A 25 mm wide AT5 belt, moving 100 mm a turn, takes 12 N m at peak from a motor shaft through this pulley and pulls it sideways with 750 N. Ahead of the motor's mounting face, the belt's centre lies at 28.5 mm and the 19 h6 shaft ends at 35, with an M5 thread 12.5 deep in its tip and a step to 20 mm at 5.5; a key 6 wide lies from 13 to 33, its top 11.0 from the axis. Two belt guide rims, 1.5 thick and bored 28.05, are to be held on it for good, it must not work loose or rock under reversing load, and all of it has to pass a 70 mm hole and end within 60 mm of the face. The yearly need is 10,000.

Twenty teeth of 5 mm give a 30.6 mm outside and 28.4 at the root. Toothed bar in 6061-T6 brings them ready-made; the pulley is sawn off, turned, slotted and tapped.

The wall is thin over a 19 mm bore, so the keyway goes only to 11.1 from the axis and leaves 2.7 mm under the tooth gaps. The key's flank, about 34 mm², bears 36 MPa at peak. The keyway is blind and runs out into a relief groove.

Against rocking, the bore ends in a 6 mm wall, which an M5 screw draws against the shaft's tip. Its head lies in a 10 mm counterbore, 5 mm inside the outer end. Two M5 set screw holes, 90° apart on the side away from the key, hold screws that take up the bore's play. They open in tooth gaps, where 4.7 mm of wall hides a 4 mm screw from the belt.

Beyond the 32 mm toothed face, a 28 mm seat at each end takes a rim, and a lip is rolled out to 28.8 to hold it.

CAD program (build123d, mm):

```python
"""Pulley. z = 0 is the belt's centre, 28.5 ahead of the motor's mounting face; +z points to the motor, +x to the key."""

import math
from build123d import *

M5 = (5, 0.8, 4.2, 5.5)
NOSE_D = 19
NOSE_L = 35
KEYWAY_W = 6
TEETH, BELT_PITCH, PITCH_LINE = 20, 5, 0.61
TOOTH_DEPTH, TOOTH_FLOOR, TOOTH_FLANK, TOOTH_R = 1.1, 2.5, 25, 0.4
PULLEY_L, PULLEY_FACE, PULLEY_Z, BOSS_D = 45, 32, -28.5, 26
INNER_BOSS_D = 27.4
RIM_T = 1.5
RIM_SEAT_D = 28
PULLEY_EDGE = 0.3
BEAD_D, BEAD_W = 28.8, 0.6  # rolled over the flanges
HUB_KEYWAY = 11.1  # from the axis: the shallow form of DIN 6885-3, which leaves 2.7 under the tooth gaps
HUB_RELIEF_D, HUB_RELIEF_W = 23.2, 2  # the blind keyway runs out in this groove
HUB_WALL, HUB_SINK_D = 6, 10  # an M5 screw draws this end wall against the shaft's tip
SET_SCREW_ANGLES = (135, 225)  # from the key
PULLEY_D = TEETH * BELT_PITCH / math.pi - 2 * PITCH_LINE
HUB_FLOOR = -NOSE_L - PULLEY_Z
LIP_L = round(BEAD_W * (BEAD_D ** 2 - INNER_BOSS_D ** 2) / (RIM_SEAT_D ** 2 - INNER_BOSS_D ** 2), 2)  # as turned, with the metal of its bead
UP = (Align.CENTER, Align.CENTER, Align.MIN)


def tan(degrees):
    return math.tan(math.radians(degrees))


def profile(*points, plane=Plane.XZ):
    """A closed outline to revolve or extrude."""
    with BuildSketch(plane) as sketch:
        with BuildLine():
            Polyline(*points, close=True)
        make_face()
    return sketch.sketch


def pulley_section():
    """Flat-bottomed tooth gaps with straight flanks, rounded at root and tip."""
    root, half = PULLEY_D / 2 - TOOTH_DEPTH, TOOTH_FLOOR / 2
    mouth = half + 2 * TOOTH_DEPTH * tan(TOOTH_FLANK)
    with BuildSketch() as section:
        Circle(PULLEY_D / 2)
        with PolarLocations(root, TEETH, start_angle=180 / TEETH):
            Polygon((0, half), (0, -half), (2 * TOOTH_DEPTH, -mouth), (2 * TOOTH_DEPTH, mouth), align=None, mode=Mode.SUBTRACT)
        fillet([corner for corner in section.vertices() if abs(corner.Y) > 1e-6], TOOTH_R)
    return section.sketch


bead_d = BEAD_D
bead_w = BEAD_W

face, end, bore, edge = PULLEY_FACE / 2, PULLEY_L / 2, NOSE_D / 2, PULLEY_EDGE
lip, neck, relief, sink = face + RIM_T, INNER_BOSS_D / 2, HUB_FLOOR + HUB_RELIEF_W, HUB_FLOOR - HUB_WALL
seat = [(RIM_SEAT_D / 2, face), (RIM_SEAT_D / 2, lip), *([(bead_d / 2, lip)] * (bead_d > RIM_SEAT_D)), (bead_d / 2, lip + bead_w), (neck, lip + bead_w)]
inner = [*seat, (neck, end - edge), (neck - edge, end)]
outer = [*seat, *([(neck, lip + LIP_L)] * (bead_w < LIP_L)), (BOSS_D / 2, lip + LIP_L), (BOSS_D / 2, end - edge), (BOSS_D / 2 - edge, end)]
with BuildPart() as pulley:
    extrude(pulley_section(), face, both=True)
    revolve(profile((0, -end), *[(r, -z) for r, z in reversed(outer)], *inner, (0, end)), Axis.Z)
    revolve(profile((0, -end), (HUB_SINK_D / 2, -end), (HUB_SINK_D / 2, sink), (M5[3] / 2, sink), (M5[3] / 2, HUB_FLOOR), (HUB_RELIEF_D / 2, HUB_FLOOR),
                    (HUB_RELIEF_D / 2, relief), (bore, relief), (bore, end - edge), (bore + edge, end), (0, end)), Axis.Z, mode=Mode.SUBTRACT)
    with Locations((0, 0, relief)):
        Box(HUB_KEYWAY, KEYWAY_W, end - relief, align=(Align.MIN, Align.CENTER, Align.MIN), mode=Mode.SUBTRACT)
    with Locations(*[Rot(0, 0, turn) * Rot(0, 90, 0) for turn in SET_SCREW_ANGLES]):
        Cylinder(M5[0] / 2, PULLEY_D, align=UP, mode=Mode.SUBTRACT)

result = pulley.part
```
